- Holds the nameplate on the front of an outdoor transformer, where it can be read from the ground.
- The nameplate is aluminium, 150 x 116 x 0.8 mm, and must lie flat. Four 3 mm blind rivets hold it, 65 mm to each side of its centre and 49 mm above and below.
- Behind it are the tank's cooling fins: upright, hollow, filled with oil, made of 1.0 mm steel sheet. They are 9 mm thick at 45 mm pitch, and one stands on the nameplate's centre line. Their tips lie in one plane.
- The fins must not be drilled. Rivet tails stand 1.8 mm out behind and are 5.2 mm across.
- Load: the nameplate's own weight, about 40 g.
- Rain, sun, -25 to +40 °C; the fins get hot.
- One per transformer, 500 a year.

Rivets can't go into the fins, since each hole would let oil out. The nameplate therefore needs a plate of its own between it and the fins.

I use a flat piece of 2 mm S235, laser-cut with its four holes. It is welded to the tips of the three fins behind it, steel to steel, and painted with the tank. The rivet holes are plugged while it is painted.

The outline is the nameplate's, 150 x 116 mm. The whole back of the thin aluminium is supported, and no steel edge stands out round it.

The holes are 3.2 mm for 3 mm rivets. At 65 mm from the centre they fall between two fins: the nearer fin's side is at 49.5 mm, so a rivet's tail passes it with 65 - 2.6 - 49.5 = 12.9 mm to spare. A damaged nameplate can be drilled off and replaced without touching the tank.

The model, in CadQuery:

```python
"""Plate carrier."""

import cadquery as cq

SIDES = (-1, 1)
CORNERS = [(sx, sy) for sy in SIDES for sx in SIDES]
LABEL_W = 150
LABEL_H = 116
CARRIER_T = 2
RIVET_X, RIVET_Z, RIVET_HOLE = 65, 49, 3.2

thickness = CARRIER_T

result = (
    cq.Workplane("XY")
    .rect(LABEL_W, LABEL_H)
    .pushPoints([(sx * RIVET_X, sz * RIVET_Z) for sx, sz in CORNERS])
    .circle(RIVET_HOLE / 2)
    .extrude(thickness)
)
```
